Please design the tool flange of a robot for 205 kg. The tool side follows ISO 9409-1-160-11-M12: 200 mm outside, eleven M12 threads and one 12 mm dowel hole on a 160 mm circle, and a 100 H7 pilot 8 mm deep. The tool's face must lie 28 mm in front of the reducer's output face.

That output has a 44 mm spigot 3 mm high, ten M10 threads on a 72 mm circle, and a slot for an 8 mm dowel 53 mm from the axis, 18 degrees from one of the threads. Its fixed housing, 162 mm across, ends 2 mm behind the output face.

Peak torque is 1,500 N m, and the load's centre may be 250 mm in front. Tools are changed often, in wet grit. A 6 mm gauge pin must fit the rim to mark zero. 250 a year.

Tool changes wear threads and pilot, and the flange stands in wet grit, so it is C45 steel, turned and nickel plated. Aluminium threads would suffer first.

Both faces are given, 28 mm apart. The 8 mm pilot recess leaves a 20 mm floor, and the ten M10 screws are sunk 11 mm into that, which hides their heads below the recess and leaves 9 mm under them. At about 48 kN each they give 10 × 48 × 0.12 = 58 kN of friction, where 1,500 N m on a 36 mm radius needs 42.

The first 7 mm next to the reducer are turned down to 180 mm, and only then does the disc widen to 200. A tight 8 mm hole at the back holds the clocking dowel. The gauge pin's hole is reamed 8 mm deep into the rim, 10 mm behind the tool's face.

The tool's threads are blind, 20 mm deep. Threads that ran right through would let a long screw out at the back, and at 30 mm it would strike the fixed housing. They would also reach 80 + 6 = 86 mm from the axis, and break out of a 164 mm step, which ends at 82, by 4 mm. The blind holes are drilled 23.5 mm deep, and the drill's point ends 1.4 mm short of the back. The 10.3 mm drill reaches 85.2 mm from the axis, so the 180 mm step leaves nearly 5 mm of wall outside it. No tool screw may reach more than 20 mm into the disc: a longer one jams at the thread's end before it clamps the tool. Grit stays in blind holes, so they must be blown out before a tool goes on.

The part in FreeCAD (millimetres):

```python
"""Turning disc. z runs along its axis toward the tool, from the wrist's centre: the reducer's output face is at z = 172, the tool's face at z = 200."""

import math
import FreeCAD as App
import Part
from FreeCAD import Vector

X, Y, Z = Vector(1, 0, 0), Vector(0, 1, 0), Vector(0, 0, 1)
FLANGE_X = 200
STOCK = 3  # on the machined faces of castings
TIGHT = 0.02
DOWELS = {6: 16, 8: 20, 12: 30}  # diameter: length; one clocks each flange of the six axes
GAUGE_PIN, GAUGE_DEPTH = 6, 8  # each axis has a pair of reamed holes, whose gauge pins stand in line at its zero
DRILL_POINT = 118
PITCH = {4: 0.7, 5: 0.8, 6: 1, 8: 1.25, 10: 1.5, 12: 1.75, 16: 2, 20: 2.5, 24: 3}
CLEARANCE = {4: 4.5, 5: 5.5, 6: 6.6, 8: 9, 10: 11, 12: 13.5, 16: 17.5}


def polar(radius, angle):
    return radius * math.cos(math.radians(angle)), radius * math.sin(math.radians(angle))


def bolt_circle(z, diameter, count, start=0):
    return [Vector(*polar(diameter / 2, start + 360 * k / count), z) for k in range(count)]


def spun(points, at=Vector(0, 0, 0), way=Z):
    """A body of revolution about way, through (radius, height)."""
    corners = [Vector(r, 0, z) for r, z in points]
    face = Part.Face(Part.makePolygon(corners + corners[:1]))
    body = face.revolve(Vector(0, 0, 0), Z, 360)
    body.Placement = App.Placement(at, App.Rotation(Z, way))
    return body


def drilled(spots, way, d, depth, size=0, length=0):
    """Drilled d x depth, then tapped or reamed to size x length. way points out of the metal."""
    r = d / 2
    mouth = [(r, -length), (size / 2, -length), (size / 2, 0.5)] if size else [(r, 0.5)]
    tip = -depth - r / math.tan(math.radians(DRILL_POINT / 2))
    return [spun([(0, tip), (r, -depth), *mouth, (0, 0.5)], spot, way) for spot in spots]


def tapped(spots, way, size, length):
    pitch = PITCH[size]
    return drilled(spots, way, round(size - pitch + 0.01, 1), length + 2 * pitch, size, length)


def reamed(spot, way, size, length, chips=1.5):
    return drilled([spot], way, round(size - 0.3, 1), length + chips, size, length)


DISC_X = 172
DISC_CIRCLE = 72
DISC_SCREWS = 10
DISC_PILOT = 44
DISC_DOWEL = Vector(*polar(53, 180 / DISC_SCREWS), DISC_X)
FLANGE_D, FLANGE_CIRCLE, FLANGE_PILOT, FLANGE_RECESS, FLANGE_DOWEL = 200, 160, 100, 8, 12  # ISO 9409-1-160-11-M12
DISC_GRIP = 9
DISC_STEP, TOOL_THREAD = 180, 20  # the tool's threads are blind, so that no screw reaches the fixed housing; the step leaves a wall round the ends of their holes
EDGE = 1  # chamfer of the outside corners

step_r, flange_r = DISC_STEP / 2, FLANGE_D / 2
bore_r, pilot_r = DISC_PILOT / 2, FLANGE_PILOT / 2
step_z, recess_z = DISC_X + 7, FLANGE_X - FLANGE_RECESS

disc = spun([
    (step_r - EDGE, DISC_X), (step_r, DISC_X + EDGE),
    (step_r, step_z),
    (flange_r - EDGE, step_z), (flange_r, step_z + EDGE),
    (flange_r, FLANGE_X - EDGE), (flange_r - EDGE, FLANGE_X),
    (pilot_r + EDGE, FLANGE_X), (pilot_r, FLANGE_X - EDGE),
    (pilot_r, recess_z),
    (bore_r + EDGE, recess_z), (bore_r, recess_z - EDGE),
    (bore_r, DISC_X + EDGE), (bore_r + EDGE, DISC_X),
])

FLANGE_SPOTS = bolt_circle(FLANGE_X, FLANGE_CIRCLE, 12, 90)
grip_z = DISC_X + DISC_GRIP
screw_spots = bolt_circle(grip_z, DISC_CIRCLE, DISC_SCREWS)

# screw counterbores
counterbores = [Part.makeCylinder(18 / 2, recess_z - grip_z + STOCK + 1, spot) for spot in screw_spots]
disc = disc.cut(counterbores)

holes = drilled(screw_spots, Z, CLEARANCE[10], DISC_GRIP + 1)  # screw holes
holes += tapped(FLANGE_SPOTS[1:], Z, 12, TOOL_THREAD)  # tool threads
holes += reamed(FLANGE_SPOTS[0], Z, FLANGE_DOWEL, 13)  # dowel hole
holes += reamed(DISC_DOWEL, -Z, 8 - TIGHT, DOWELS[8] / 2 + 1, 0.5)  # clocking dowel
holes += reamed(Vector(0, FLANGE_D / 2, FLANGE_X - 10), Y, GAUGE_PIN, GAUGE_DEPTH, 0.5)  # zero of axis 6

result = disc.cut(holes).removeSplitter()
Part.show(result)
```
